Air from a server's fans must go through two processor heat sinks and the memory beside them, not over the top; this removable cover steers it. Heights are from the board's face, distances from the chassis front. The fan cage's rear face is at 221 mm, and the fans' axes are 62.6 mm high. A flange on the cage, 158 mm high, reaches back to 230.5 mm. The sinks are 83 mm wide and 67.9 mm high, one behind the other from 254 to 515 mm. Memory, 32.5 mm high, stands on both sides of them from 230 to 541 mm.

Two steel guides, 201 mm apart inside and centred on the sinks, rise to 47.6 mm. Each has windows 13 mm long at 330 and 520 mm, from 33.4 to 37.4 mm high. The cover must lift out by hand without tools, and the modules should be visible through it. Air reaches 55 °C. The space is free up to 120 mm high and back to 580 mm. 40,000 a year.

Seeing the modules calls for a clear plastic, and a part in a server's air stream should be flame-rated, so this is PC V0, injection moulded with an even 2.2 mm wall.

- **Mouth:** it starts 0.5 mm behind the fan cage at its lower edge and rises to about 114 mm, above the fans' upper edge. From there the roof slopes steeply down to the memory. The mouth's front leans back 3° for the mould, so the gap grows to 4.7 mm at the top. Along the roof's 198 mm that leaves 9 cm² where air escapes over the top, which the brief rules out. A strip of soft, flame-rated foam, 6 mm thick and bevelled below, must therefore be stuck to the cage's rear face from 108 to 130 mm high, just above the fan openings, so that the roof's edge presses on it. The narrow wedges at the sides, 4 cm² together, stay open and still lose a little air.
- **Over the memory:** the roof's inside is 8 mm above the modules.
- **Over the sinks:** a raised tunnel closes right onto their tops, with about 2 mm beside the fins, so little air can avoid them.
- **Lower edge:** at 33.6 mm it clears the modules by about 1 mm. The steel guides form the duct's sides below it.

The cover fits between the guides with 0.2 mm a side. Four barbs, 12 mm long, stand 0.8 mm into the windows. Their lower ramps are gentle for pushing in, and their upper ones are 45°, so a straight pull frees them. I estimate 45 N for that, still to be tested. Once lifted 15 mm, clear of the guides, the cover is drawn back 10 mm to pass the fan cage's flange. Ends and underside are open, and the walls have draft, so the part leaves the mould without slides.

The part in FreeCAD (millimetres):

```python
"""Baffle.

Heights run along x, with the board's face at x = -75.6 (BOARD_TOP); y runs back from the chassis front,
and z runs across the duct, whose middle is at z = 215 (CPU_Z).
"""

import math

import FreeCAD as App
import Part
from FreeCAD import Vector

SIDE = 87
TOP = 462.5
T = 1
SHUT_OFF = 3
LEFT = -SIDE + 2 * T
FAN_Y = 198
FAN_GAP = 22
BOARD_X = LEFT - T + 8
BOARD_T = 2.4
BOARD_TOP = BOARD_X + BOARD_T
CPU_Z = 215
SOCKET_H = 4.5
CPU_H = 4.1
BASE_H = 3.9
FIN_H = 55
FILM = 0.4
GUIDE_Z = 101
BARBS = (330, 520)

SINK_TOP = BOARD_TOP + SOCKET_H + CPU_H + BASE_H + FIN_H + FILM
BAFFLE_FOOT, BAFFLE_WALL = -42, 2.2


def prism(points, direction):
    return Part.Face(Part.makePolygon(points + points[:1])).extrude(direction)


def tapered(half, top, start, end):
    # A bar along y from the baffle's foot up to top, its sides leaning in by 1 degree
    narrow = half - (top - BAFFLE_FOOT) * math.tan(math.radians(1))
    return prism(
        [
            Vector(BAFFLE_FOOT, start, CPU_Z - half),
            Vector(top, start, CPU_Z - narrow),
            Vector(top, start, CPU_Z + narrow),
            Vector(BAFFLE_FOOT, start, CPU_Z + half),
        ],
        Vector(0, end - start, 0),
    )


def fillet(shape, radius, wanted):
    return shape.makeFillet(radius, [e for e in shape.Edges if wanted(e.CenterOfMass)])


def baffle_shape(inset=0):
    # A funnel from the fans over the memory, with a tunnel over the heat sinks
    front, rear, mouth, r = FAN_Y + FAN_GAP + 1.5, 560, 38, 1.5 * BAFFLE_WALL - inset
    lean = (mouth - BAFFLE_FOOT) * math.sin(math.radians(SHUT_OFF))

    # The inset moves the bends of the profile along their bisectors
    bend = math.atan2(mouth + 33, 294 - (front + 9))
    shift = inset * math.tan(bend / 2)
    high, low = mouth - inset, -33 - inset
    profile = prism(
        [
            Vector(x, y, 0)
            for x, y in (
                (-99, 200),
                (high, 200),
                (high, front + 9 - shift),
                (low, 294 - shift),
                (low, 600),
                (-99, 600),
            )
        ],
        Vector(0, 0, TOP),
    )
    for x, radius in ((high, 7 - inset), (low, 7 + inset)):
        profile = fillet(
            profile,
            radius,
            lambda c: abs(c.x - x) < 0.01 and front < c.y < rear and 1 < c.z < TOP - 1,
        )

    funnel = fillet(
        tapered(GUIDE_Z - 0.7 - inset, mouth + 1, 210, 570).common(profile),
        r,
        lambda c: abs(c.z - CPU_Z) > 90 and c.x > BAFFLE_FOOT + 6 and 215 < c.y < 565,
    )

    tunnel_top = SINK_TOP + BAFFLE_WALL - inset
    tunnel = fillet(
        tapered(45.5 - inset, tunnel_top, 240, 570),
        r,
        lambda c: c.x > tunnel_top - 0.01 and abs(c.z - CPU_Z) > 1,
    )

    # The seam between the funnel and the tunnel
    shape = fillet(
        funnel.fuse(tunnel).removeSplitter(),
        1,
        lambda c: abs(c.z - CPU_Z) < 50
        and 260 < c.y < 565
        and (c.y < 275 or c.x < SINK_TOP - 3)
        and c.x > BAFFLE_FOOT + 6,
    )

    ends = prism(
        [
            Vector(BAFFLE_FOOT, front, 0),
            Vector(mouth, front + lean, 0),
            Vector(mouth, rear - lean, 0),
            Vector(BAFFLE_FOOT, rear, 0),
        ],
        Vector(0, 0, TOP),
    )
    return shape.common(ends)


baffle = baffle_shape().cut(baffle_shape(BAFFLE_WALL))
barbs = []
for y in BARBS:
    for s in (-1, 1):
        barbs.append(
            prism(
                [
                    Vector(BAFFLE_FOOT + u, y - 6, CPU_Z + s * (GUIDE_Z - 0.7 + v))
                    for u, v in ((0, -1), (0, 0), (2, 1), (3, 1), (4, 0), (4, -1))
                ],
                Vector(0, 12, 0),
            )
        )

result = baffle.multiFuse(barbs).removeSplitter()
Part.show(result)
```
